Please design the main shell of a hand-held repeating pipettor, 20,000 a year. Heights run up the axis from its lower end. Tip, carriage and drum go in from the front.

- **Tip flange**, 24 mm across, 3 mm thick: rests at height 3. A tabbed leaf spring above it needs 1.2 mm and presses with 20 N. A hard pull may lift the flange 0.25 mm.
- **Piston carriage:** 2 mm guide fin, 6.4 to 8.9 mm behind the axis.
- **Pawl carrier:** 3.6 mm blade, kept from turning at height 100.
- **Dose drum:** 21.5 mm flange at 160 to 162, pressing down with 40 N; 16.4 mm neck above; 3 mm detent ball behind the neck at 165.3.
- **Front cover:** between the side walls; screw holes at 32.5, 7.5 mm either side.
- **Grip head:** closes the back above 88. It slides down the last 8.5 mm, with a tail under the shell's back down to 85 and lips inside the side walls from 104 to 147. Through the shell pass its 2.2 mm screw, at 92 and 7.5 mm to the side away from the window, and two keys of the front cover, 1.7 × 2.4 mm, centred at 95.3 and 7.8 mm either side.
- **Window:** 44 × 6.8 mm in one side, centred at 135, 4 mm forward.

Width at most 32 mm; isopropanol wipes.

Since tip, carriage and drum load from the front, the shell is an open channel. One core forms its inside, so I injection mould it in polycarbonate, which is stiff and tough with 2 mm walls.

The tip's groove opens to the front, along the mould's pull. The spring's tabs catch in windows through its two sides. The ledges stand at 3 and 7.2 to 7.5 mm: 3 mm for the flange and at least 1.2 mm for the spring. Shoulders at 6.25 mm stop a hard pull within 0.25 mm.

Two ribs 2.3 mm apart guide the carriage's fin, and a 3.9 mm slot in a cross wall guides the blade. Both leave about 0.15 mm a side.

Pads under the drum's flange offer about 10 mm², so the press gives 40 / 10 = 4 MPa. An arch behind the drum's neck holds the ball in a 3.15 mm pocket and forms a collar for the head.

Isopropanol on the screwed posts is still to be tested.

The part in CadQuery (millimetres):

```python
"""Housing.

X runs up the axis from the lower end, so the brief's heights are places along X. +Z is the back, -Z the front."""

import math
import cadquery as cq

WALL, DRAFT, FINE_DRAFT = 2, 1, 0.6
PLAY = 0.15  # on each side of a moulded running fit
FRONT, PARTING = -19, -14
HANDLE = [(0, 14.2, 15.3, 14.5, FRONT, 5), (11, 14.2, 15.3, 14.5, FRONT, 5), (33, 12.8, 14, 13, FRONT, 5),
          (150, 12.8, 14, 12, FRONT, 5), (159, 12.9, 14, 11, -20.8, 6.8), (168, 13.9, 14, 11, -24, 10),
          (172, 14, 14, 11, -24.5, 10.5)]
GRIP_START, SEAM_Z, SEAM_X, SEAM_R, TONGUE_L = 88, 3, 169, 3, 1.6
HEAD_SLIDE, TAIL_X = 8.5, 85  # the head slides on, its tail under the housing's back
LAP_X, LAP_Y, LAP_Z = (104, 147), (10.8, 11.85), 1.7  # its lips lie in rebates along the seams
KEY_X = 94.4
KEY_Y = (6.6, 9)
KEY_T = 1.8
FOOT_Z, STEP_X, STEP_Z = -8, 37, -13
SEAT_X, LEDGE_X, SEAT_R, LEDGE_R, FLANGE_GAP = 3, 7.2, 10.2, 6, 0.25  # groove for the classic dispenser-tip flange
FOOT_WINDOW, BACK_WINDOW = 5.5, 21
WINDOW_X = 135
WINDOW_Z = -4
WINDOW_L = 44
WINDOW_H = 6.8
WINDOW_Y = -10.9
PANEL_X = 162.5
SCREW_Y = 7.5
CLEAR_D = 2.4
BOSS_D = 4.4
HARD_PILOT_D = 1.9
FOOT_SCREWS, HEAD_SCREW = (32.5, -8.5, -6.5), (92, -6.7, 0)  # x, seat of the head, face on the housing
GUIDE_X = 99.6
THRUST_X = 160
BRIDGE_X = 164.7
BRIDGE_T = 3
BRIDGE = [(x, 10.7, 15.4, 11, FRONT, 3) for x in (THRUST_X, SEAM_X + 4)]
DRUM_R = 9.7
STAR_R = 8.2
BALL_X = 165.3
BALL_D = 3
POCKET_Z = 14.4
BLADE_W = 3.6
BLADE_BACK = 1.2
CARRIAGE_BACK = 6.4
FIN_W = 2
TIP_FLANGE_T = 3
LEAF_Z = 2.7
LEG_Y = (4.9, 9.2)
TAB_SPAN = (-4.8, -2.4)
SPAN_STEPS = 12  # sections along each span of a smooth body


def outline(half, back, shoulder, front, chin):
    """Control points of a section's back, side, front and other side.

    The sides lean by the draft; back and front are the squarer the less they rise."""
    ends = []
    for tip, rise in ((back, shoulder), (front, -chin)):
        square = min(max(1 - abs(rise) / half, 0), 0.8)
        side = [(1, 0)] + [(u + (1 - u) * square, v + (1.02 - v) * square) for u, v in ((1, 0.45), (0.765, 0.9), (0.295, 1.2))]
        side = [(u, tip - rise + v * rise) for u, v in side]
        side = [(u * (half - v * math.tan(math.radians(DRAFT))), v) for u, v in side]
        ends.append(side + [(-u, v) for u, v in side[::-1]])
    return [ends[0], [ends[0][-1], ends[1][-1]], ends[1][::-1], [ends[1][0], ends[0][0]]]


def handles(points, steps):
    """Cubic spans through the points, which join smoothly and never overshoot them."""
    rates = [(b - a) * (1 / h) for a, b, h in zip(points, points[1:], steps)]
    inner = [cq.Vector(*[min((p + q) / 2, 3 * p, 3 * q, key=abs) * (p * q > 0)
                         for p, q in zip(a.toTuple(), b.toTuple())])
             for a, b in zip(rates, rates[1:])]
    slopes = [rates[0], *inner, rates[-1]]
    return [[a, a + p * (h / 3), b - q * (h / 3), b]
            for a, b, p, q, h in zip(points, points[1:], slopes, slopes[1:], steps)]


def section(span, t):
    """The closed section of a span at t, from 0 at its start to 1 at its end."""
    weights = ((1 - t) ** 3, 3 * t * (1 - t) ** 2, 3 * t ** 2 * (1 - t), t ** 3)
    edges = [[sum((p * w for p, w in zip(cubic, weights)), cq.Vector(0, 0, 0)) for cubic in side] for side in span]
    return cq.Wire.assembleEdges([cq.Edge.makeBezier(points) for points in edges])


def body(rows):
    """A smooth loft through the rows."""
    steps = [math.dist(a, b) for a, b in zip(rows, rows[1:])]
    rings = [[[cq.Vector(x, *p) for p in edge] for edge in outline(*sizes)] for x, *sizes in rows]
    sides = [[handles(points, steps) for points in zip(*edges)] for edges in zip(*rings)]
    lofts = []
    for i in range(len(steps)):
        span = [[cubics[i] for cubics in side] for side in sides]
        sections = [section(span, k / SPAN_STEPS) for k in range(SPAN_STEPS + 1)]
        lofts.append(cq.Workplane(obj=cq.Solid.makeLoft(sections)))
    faces = lofts[0].faces("<X").vals() + lofts[-1].faces(">X").vals()
    for loft in lofts:
        faces += loft.faces("not (<X or >X)").vals()
    # Each face gets a surface of its own, so that the edges between them stay
    return cq.Workplane(obj=cq.Solid.makeSolid(cq.Shell.makeShell([face.copy() for face in faces])))


def inset(rows, wall):
    return [(x, half - wall, back - wall, shoulder - wall, front + wall, chin - wall)
            for x, half, back, shoulder, front, chin in rows]


def channel(wall=WALL):
    """The room in the housing, open to the front and at both ends."""
    rows = [(*row[:4], -40, 5) for row in inset(HANDLE, wall)]
    return body([(-3, *rows[0][1:]), *rows[1:-1], (175, *rows[-1][1:])])


def head_zone():
    """What the orange head takes of the handle, seen from the side."""
    return (
        cq.Workplane("XZ", origin=(0, 40, 0))
        .moveTo(GRIP_START, SEAM_Z)
        .lineTo(SEAM_X - 1, SEAM_Z)
        .lineTo(SEAM_X + 1, -40)
        .lineTo(220, -40)
        .lineTo(220, 60)
        .lineTo(GRIP_START - 2, 60)
        .close()
        .extrude(80)
        .edges("|Y")
        .edges(cq.selectors.BoxSelector((GRIP_START - 1, -1, SEAM_Z - 0.1), (SEAM_X, 1, SEAM_Z + 0.1)))
        .fillet(SEAM_R)
    )


def foot_mouth():
    """The open front of the foot, where the tip goes in."""
    return (
        cq.Workplane("XZ", origin=(0, 40, 0))
        .moveTo(STEP_X + 9, FRONT - 2)
        .lineTo(STEP_X + 9, -40)
        .lineTo(-30, -40)
        .lineTo(-30, FOOT_Z)
        .lineTo(12, FOOT_Z)
        .spline([(25, -11.3), (STEP_X - 1, STEP_Z)], tangents=[(1, 0), (1, -0.05)], includeCurrent=True)
        .lineTo(STEP_X - 0.5, -16)
        .spline([(STEP_X + 3.5, FRONT), (STEP_X + 9, FRONT - 2)], tangents=[(0.2, -1), (1, -0.3)], includeCurrent=True)
        .close()
        .extrude(80)
    )


def wall(x, y, z, draft=FINE_DRAFT):
    """A block between the limits x and y at height z[0], which widens by the draft on its way to z[1]."""
    high = z[1] - z[0]
    grow = 2 * abs(high) * math.tan(math.radians(draft))
    length, width = abs(x[1] - x[0]), abs(y[1] - y[0])
    return (
        cq.Workplane("XY", origin=(sum(x) / 2, sum(y) / 2, z[0]))
        .rect(length, width)
        .workplane(offset=high)
        .rect(length + grow, width + grow)
        .loft(ruled=True)
    )


def post(x, y, z, d, draft=FINE_DRAFT):
    """A round post or hole of diameter d at height z[0], which widens by the draft on its way to z[1]."""
    high = z[1] - z[0]
    return cq.Workplane(obj=cq.Solid.makeCone(
        d / 2, d / 2 + abs(high) * math.tan(math.radians(draft)), abs(high),
        cq.Vector(x, y, z[0]), cq.Vector(0, 0, high)))


def rod(x, r):
    """A cylinder along X."""
    return cq.Workplane(cq.Plane((x[0], 0, 0), (0, 0.6, 0.8), (1, 0, 0))).circle(r).extrude(x[1] - x[0])


def pair(shape):
    return shape.union(shape.mirror("XZ"))


def cradle(x, r):
    """A round seat on the axis with a drafted way in from the front."""
    return rod(x, r).add(wall(x, (-r, r), (0, -25)))


def window_opening(depth):
    """The bevelled opening in the side wall, from its inner face at the origin outward by depth."""
    inner, outer = [cq.Sketch().rect(WINDOW_L + grow, WINDOW_H + grow).vertices().fillet(0.8)
                    for grow in (-0.9, 1.5 * depth)]
    return (
        cq.Workplane("XZ", origin=(0, 0.6, 0))
        .placeSketch(inner, outer.moved(cq.Location(cq.Vector(0, 0, depth + 0.6))))
        .loft(ruled=True)
    )


def rebate():
    """Room in both side walls for the head's lips."""
    return wall((LAP_X[0] - 0.5, LAP_X[1] + HEAD_SLIDE + 0.2), (-LAP_Y[1] - 0.1, LAP_Y[1] + 0.1), (LAP_Z - PLAY, SEAM_Z + 1))


(post_x, _, post_z), (lug_x, _, lug_z) = FOOT_SCREWS, HEAD_SCREW
bridge = wall((BRIDGE_X, BRIDGE_X + BRIDGE_T - 0.3), (-16, 16), (PARTING, 16))

# Ledges of the flange groove, and shoulders over the flange's rim, which also place the spring
shoulder = (SEAT_X + TIP_FLANGE_T + FLANGE_GAP, LEDGE_X + 1)
ribs = (
    wall((-1, SEAT_X), (-16, 16), (PARTING, 17), 0)
    .union(wall((LEDGE_X, LEDGE_X + 2.8), (-16, 16), (17, PARTING), -FINE_DRAFT))
    .union(pair(wall(shoulder, (LEG_Y[1] + 0.25, 16), (LEAF_Z + TAB_SPAN[1] + 0.2, 12))))
    .cut(cradle((-2, SEAT_X + 1), SEAT_R).add(cradle((LEDGE_X - 1, LEDGE_X + 4), LEDGE_R)))
)
# Carriage guide, screw posts and lugs, the carrier's guide and the drum's thrust pads
way = wall((GUIDE_X - 1, GUIDE_X + 3), (-BLADE_W / 2 - PLAY, BLADE_W / 2 + PLAY), (BLADE_BACK + 0.1, -6))
pad = wall((THRUST_X - 2, THRUST_X + 3.5), (DRUM_R + PLAY + 0.05, 14), (-5, SEAM_Z + 1))
keyway = wall((KEY_X, KEY_X + KEY_T), (KEY_Y[0] - PLAY, KEY_Y[1] + PLAY), (SEAM_Z + 2, lug_z - 1))
ribs = (
    ribs
    .union(pair(wall((LEDGE_X + 2, TAIL_X - 0.6), (FIN_W / 2 + PLAY, 2.4), (CARRIAGE_BACK + 2 * PLAY, 16))))
    .union(pair(post(post_x, SCREW_Y, (post_z, 12), BOSS_D)))
    .union(pair(wall((post_x - 0.6, post_x + 0.6), (SCREW_Y + 1.5, 14), (post_z + 1, 12))))
    .union(pair(wall((lug_x - 3, GUIDE_X + 1), (SCREW_Y - BOSS_D / 2, 14), (lug_z, SEAM_Z + 1))))
    .union(wall((GUIDE_X, GUIDE_X + 2), (-14, 14), (-4.5, SEAM_Z + 1)).cut(way))
    .union(pair(pad.cut(wall((THRUST_X, THRUST_X + 2.2), (0, 15), (-6, SEAM_Z + 2), 0))))
    .union(pair(wall((BRIDGE_X + 1.5, SEAM_X + 2), (10.2, 15), (PARTING, SEAM_Z + 1))))
    .union(bridge.cut(cradle((THRUST_X, SEAM_X), STAR_R + PLAY)))
    .cut(pair(post(post_x, SCREW_Y, (post_z + 10.5, post_z - 1), HARD_PILOT_D - 0.15)))
    .cut(post(lug_x, SCREW_Y, (SEAM_Z + 2, lug_z - 1), CLEAR_D - 0.1))
    .cut(pair(keyway))
)

# Arch over the drum's neck, with the detent's pocket and a collar for the head
arch = (
    wall((BRIDGE_X + 1, SEAM_X + TONGUE_L), (-16, 16), (PARTING, 16))
    .cut(body(inset(BRIDGE, 1.3)))
    .union(bridge)
    .union(post(BALL_X, 0, (STAR_R - 1, 16), BALL_D + 2.3))
    .intersect(body(BRIDGE))
    .cut(cradle((THRUST_X, SEAM_X), STAR_R + PLAY))
    .cut(post(BALL_X, 0, (POCKET_Z, 5), BALL_D + 0.15))
)

# the legend's flat runs on into the flare
panel = cq.Solid.extrudeLinear(
    cq.Wire.makePolygon(
        [cq.Vector(x, y, SEAM_Z - 1.5) for x, y in
         ((PANEL_X - 5, -13.2), (PANEL_X, -12.8), (PANEL_X + 2, -15), (PANEL_X - 5, -15))],
        close=True),
    [], cq.Vector(0, -0.02, -1) * 25)
foot_center = (SEAT_X + FOOT_WINDOW / 2, 0, 0)
windows = (
    cq.Workplane("XY", origin=foot_center)
    .box(FOOT_WINDOW, 40, FOOT_WINDOW)
    .union(cq.Workplane("XY", origin=foot_center).box(FOOT_WINDOW, BACK_WINDOW, 20, centered=(True, True, False)))
    .cut(channel(WALL + 0.2))
    .union(window_opening(3).translate((WINDOW_X, WINDOW_Y, WINDOW_Z)))
    .union(wall((-4, 0), (-20, 20), (FOOT_Z, 20)))  # draft of the end face
    .union(cq.Workplane(obj=panel))
)

housing = (
    body(HANDLE)
    .cut(head_zone())
    .cut(foot_mouth())
    .cut(channel().cut(ribs))
    .cut(windows)
    .cut(rebate())
    # The groove's lead-in, for the flange and for the spring's tabs
    .cut(wall((SEAT_X, LEDGE_X - 0.7), (-12.2, 12.2), (FOOT_Z + 1.8, FOOT_Z - 1), 22))
    .union(arch)
)

result = housing
```
